- Covers the foot of a robot's lift column at the front, with the lift's motor behind it.
- Datum: the column's front face at y = 0, forward positive; x from the centre; z from the floor; mm.
- It stands on a deck cover at z = 265 and meets a hood at z = 428, whose half width is 105.5 at y = 0 and 131 at y = -150.
- The rear cover begins at y = -140.
- The motor, 72 across, is centred at x = 0, z = 322 and ends at y = 11. Another 30 ahead of it is for plugs and leads; the plugs are centred at z = 340 or lower.
- The column's bowed front cover, 137 wide and standing 19 forward, comes down to z = 364 and must pass through.
- Blocks with M4 inserts stand on the deck cover, one on each side. Their screws enter the cover's outer face at x = ±146, y = -110, z = 277, and run inward, 17° to the rear in plan, and 43° down.
- Knocks only. 100 a year; tooling at most €5,000.

The motor and its leads need 41 mm ahead of the column, but the hood above ends at the column's face. So I let the lower part bulge 49 mm forward and scoop it back from about z = 349 up, with a radius of 88 mm. Inside the 3 mm wall, 46 mm remain at the middle, and 41 mm up to z = 349, which is above the plugs. At the motor's top edge, z = 358, the scoop leaves 29 mm, so only leads can pass there.

All faces open toward the front, so one sheet of ABS can be drawn over a tool that lies on its back. At 100 a year that tool is affordable, and an injection mould is not. The sheet runs past its edges and is trimmed on the router, with a seam of 0.4 mm to the rear cover and to the hood.

The router also cuts the opening for the column's front cover, 1 mm larger all round. The foot flares out on to the deck cover, where it is glued. Two countersunk M4 screws hold it to the blocks. It is painted white.

The part in CadQuery (millimetres):

```python
"""Front fairing. Here the column's front face is at y = -150 and forward is -y; x = 0 and z = 0 are the brief's."""

import math
import cadquery as cq

SIDES = (-1, 1)
SUNK_HEAD_RATIO = 2.24
WALL = 3  # of plastic covers


def span(width, middle=0):
    return (middle - width / 2, middle + width / 2)


def both_sides(half):
    """A symmetric outline from its +x half."""
    return [*half, *[(-p[0], *p[1:]) for p in reversed(half) if p[0]]]


CHASSIS_L = 620
OVERALL_W = 446
DECK_COVER_Z = 265
COLUMN_BACK = -10
COLUMN_FRONT = -150
COLUMN_W = 221
COLUMN_FRONT_W = 192
SEAM_Z = 428
CAP_TOP = 1730
RAIL_X = 77
SLOT_W = 17
COVER_HALF = RAIL_X - SLOT_W / 2
COVER_CROWN = -169
COVER_Z = 364
BULGE_Y = -199
TRIM, TRIM_GAP = 6, 0.2  # the formed shells run on so far past their edges, and are trimmed so much short
GLUE_LINE = 0.18  # under the fairings
SCOOP_R = 88
FAIRING_ROWS = ((DECK_COVER_Z - TRIM, 122, 184, 166, 237), (275, 113, 160, 142, 218), (292, 108, 146, 129, 207), (321, 106, 138, 121, 200), (375, 105.4, 134, 116, 190), (SEAM_Z + TRIM, 105, 131, 114, 181))
FAIRING_BLOCK_Y, FAIRING_BLOCK_Z, FAIRING_BLOCK_TILT = span(60, COLUMN_BACK), 277, 43  # a screw on each side of the fairings' seam
BOX_BEND_R = 150
SCREW_D, SCREW_CLEARANCE, SCREW_GRIP = 4, 4.5, WALL + 0.25


def outline(corners):
    """A face from corners (x, y, fillet radius)."""
    face = cq.Face.makeFromWires(cq.Wire.makePolygon([cq.Vector(x, y, 0) for x, y, _ in corners], close=True))
    for x, y, r in corners:
        if r:
            at = cq.Vector(x, y, 0)
            corner = min(face.Vertices(), key=lambda v: (v.Center() - at).Length)
            face = face.fillet2D(r, [corner])
    return face


def block(x, y, z):
    """A box between pairs of places."""
    return (
        cq.Workplane("XY")
        .box(x[1] - x[0], y[1] - y[0], z[1] - z[0], centered=False)
        .translate((x[0], y[0], z[0]))
    )


def even(rows, count):
    """Rows at even steps, on curves that pass through the given ones and never overshoot them."""
    rates = [[(v - u) / (b[0] - a[0]) for u, v in zip(a, b)] for a, b in zip(rows, rows[1:])]
    slopes = [rates[0], *([2 * p * q / (p + q) if p * q > 0 else 0 for p, q in zip(a, b)] for a, b in zip(rates, rates[1:])), rates[-1]]
    places, out = [r[0] for r in rows], []
    for i in range(count):
        z = places[0] + i * (places[-1] - places[0]) / (count - 1)
        k = min(sum(place <= z for place in places), len(rates)) - 1
        h = places[k + 1] - places[k]
        t = (z - places[k]) / h
        out.append([(1 + 2 * t) * (1 - t) ** 2 * a + t * (1 - t) ** 2 * h * p + t * t * (3 - 2 * t) * b + t * t * (t - 1) * h * q
                    for a, b, p, q in zip(rows[k], rows[k + 1], slopes[k], slopes[k + 1])])
    return out


def half_space(y):
    """What lies in front of y."""
    return block(span(2 * OVERALL_W), (-CHASSIS_L, y), (-CAP_TOP, CAP_TOP))


def crown_circle(half, crown):
    """Radius and centre y of the arc that leaves the column's front at a half width and reaches out to the crown."""
    rise = COLUMN_FRONT - crown
    r = (half ** 2 + rise ** 2) / (2 * rise)
    return r, crown + r


def box_body(rows, wall=0.0, count=36):
    """A smooth solid through six-cornered plans; with a wall, the room inside it."""
    fine, plans = even(rows, 20 * (count - 1) + 1), []
    for z, *_ in fine[::20]:
        inside = [[size - math.sqrt(wall ** 2 - (level - z) ** 2) for size in sizes] for level, *sizes in fine if abs(level - z) <= wall]
        front, middle, back, y = (min(sizes) for sizes in zip(*inside))
        corner = (front - wall * (middle - front) / COLUMN_FRONT, COLUMN_FRONT + wall, 4 - wall)
        plan = outline(both_sides([corner, (middle, 0, BOX_BEND_R), (back, y, 36 - wall)]))
        plans.append(plan.outerWire().moved(cq.Location(cq.Vector(0, 0, z))))
    return cq.Solid.makeLoft(plans)


def box_side(rows, y, z):
    """The half width of a shell at a place on its side, and how much it narrows per mm of y."""
    _, front, middle, back, end = even(rows, round(rows[-1][0] - rows[0][0]) + 1)[round(z - rows[0][0])]
    ahead, behind = (middle - front) / COLUMN_FRONT, (middle - back) / end
    taper, bend = behind if y > 0 else ahead, max(0, (behind - ahead) / 2 - abs(y) / BOX_BEND_R)
    return middle - y * taper - BOX_BEND_R * bend ** 2 / 2, taper - math.copysign(bend, taper)


def fairing_screw_seat(side, y):
    """Where the head of the block's screw bears on the fairing: z is the way out, and y is level."""
    x, taper = box_side(FAIRING_ROWS, y, FAIRING_BLOCK_Z)
    tilt = math.radians(FAIRING_BLOCK_TILT)
    level, rise = math.cos(tilt), math.sin(tilt)
    flat = cq.Vector(-side, -taper, 0).normalized()
    up = cq.Vector(0, 0, 1)
    inward = flat * level - up * rise
    seat = cq.Vector(side * x, y, FAIRING_BLOCK_Z) + inward * (SCREW_GRIP - WALL)
    return cq.Plane(origin=seat, xDir=flat * rise + up * level, normal=inward * -1)


def screw_hole(sink):
    """A clearance hole over the grip, with a countersink; sink is how deep the head lies."""
    hole, head, floor = SCREW_CLEARANCE, SUNK_HEAD_RATIO * SCREW_D, -SCREW_GRIP - 0.3
    return (
        cq.Workplane("XZ")
        .polyline([(0, floor), (hole / 2, floor), (hole / 2, (hole - head) / 2), (head / 2 + sink, sink), (0, sink)])
        .close()
        .revolve(360, (0, 0), (0, 1))
    )


def front_fairing_form(wall=0.0):
    """The bulge makes room for the lift's actuator, and is scooped out round the front cover."""
    r, centre = crown_circle(COLUMN_FRONT_W / 2 - 2, BULGE_Y)
    scoop = cq.Solid.makeCylinder(
        SCOOP_R + wall, 2 * COLUMN_W, cq.Vector(-COLUMN_W, COLUMN_FRONT + 1 - SCOOP_R, SEAM_Z), cq.Vector(1, 0, 0)
    )
    return (
        cq.Workplane("XY", origin=(0, centre, DECK_COVER_Z - TRIM))
        .circle(r - wall)
        .extrude(SEAM_Z - DECK_COVER_Z + TRIM)
        .intersect(half_space(COLUMN_FRONT + 20))
        .cut(scoop)
        .edges("%BSPLINE")
        .fillet(5 - wall)
        .intersect(half_space(COLUMN_FRONT + wall + 0.5))
        .union(cq.Workplane(obj=box_body(FAIRING_ROWS, wall)))
    )


def cover_opening(gap=1):
    """The room for the front cover, with the cover's kind of arc at its front."""
    r, centre = crown_circle(COVER_HALF, COVER_CROWN)
    x, back = COVER_HALF + gap, COLUMN_FRONT + 15
    y = centre - math.sqrt((r + gap) ** 2 - x ** 2)
    return (
        cq.Workplane("XY", origin=(0, 0, COVER_Z - 1))
        .moveTo(-x, y)
        .threePointArc((0, COVER_CROWN - gap), (x, y))
        .lineTo(x, back)
        .lineTo(-x, back)
        .close()
        .extrude(SEAM_Z - COVER_Z + 1)
        .edges("|Z")
        .fillet(5.5)
    )


shell = (
    front_fairing_form()
    .intersect(block(span(OVERALL_W), (-CHASSIS_L, COLUMN_BACK - TRIM_GAP), (DECK_COVER_Z + GLUE_LINE, SEAM_Z - 2 * TRIM_GAP)))
    .cut(front_fairing_form(WALL))
    .cut(cover_opening())
)
for s in SIDES:
    seat = cq.Location(fairing_screw_seat(s, FAIRING_BLOCK_Y[0]))
    shell = shell.cut(cq.Workplane(obj=screw_hole(1).val().moved(seat)))

result = shell
```
